- Guides the moving foot of a lift arm along a slot in an aluminium rail.
- Datum: the flat shoulder or arm face from which the foot's pin stands out.
- The pin is 8 mm (7.98 to 8.015) and the slider may turn on it.
- The rail begins 1 mm from the datum and is 5 mm thick. Its slot is 12.2 mm wide, with round ends.
- Arm and rail must not rub on each other. Beyond the rail's far face, nothing may stand out: a washer runs there with 0.25 mm of play.
- Motion: 88 mm at 8 mm/s, in sewage and grit.
- Load: about 100 N across the slot, and 450 N against a slot end.
- Quantity: 600 a year.

Phosphor bronze runs on both the steel pin and the anodised slot, and stands wet grit with little grease. The piece is round, so it is turned from bar and needs no alignment in the slot.

The body is 12 mm, which leaves 0.2 mm in the slot, and it ends 5.9 mm from the datum while the flange lies midway in its gap. When the flange slides against the rail, the body comes flush with the rail's far face. A body that was flush with the flange midway would then stand out by 0.1 mm, which the brief forbids, and take up part of the washer's play. The 8.03 mm bore runs freely on the pin. At a stop the pin presses on the slider's 5.8 mm of length with 450 / (8 × 5.8) = 9.7 MPa, and in normal travel with about 2.

A 16 mm flange, 0.8 mm thick, lies in the 1 mm gap and keeps arm and rail apart with 0.1 mm of play on each face. It overlaps the slot's edge by 1.9 mm on each side. The outer edge at each end is broken by 0.3 mm; the bore's edges and the flange's edge on the rail's side are drawn sharp and need deburring. The price of a round slider is line contact on the slot's flank, which this load allows.

CAD program (CadQuery, mm):

```python
"""Slider."""

import cadquery as cq

RAIL_T = 5
JOURNAL_D = 8
SLIDER_PLAY = 0.1
SLIDER_D = 12
SLIDER_FLANGE_D = 16

# The body comes flush with the rail's far face when the flange slides against the rail
result = (
    cq.Workplane("XY", origin=(0, 0, SLIDER_PLAY))
    .circle(SLIDER_FLANGE_D / 2)
    .extrude(1 - 2 * SLIDER_PLAY)
    .faces(">Z")
    .workplane()
    .circle(SLIDER_D / 2)
    .extrude(RAIL_T)
    .faces("<Z or >Z")
    .edges()
    .chamfer(0.3)
    .faces(">Z")
    .workplane()
    .hole(JOURNAL_D + 0.03)
)
```
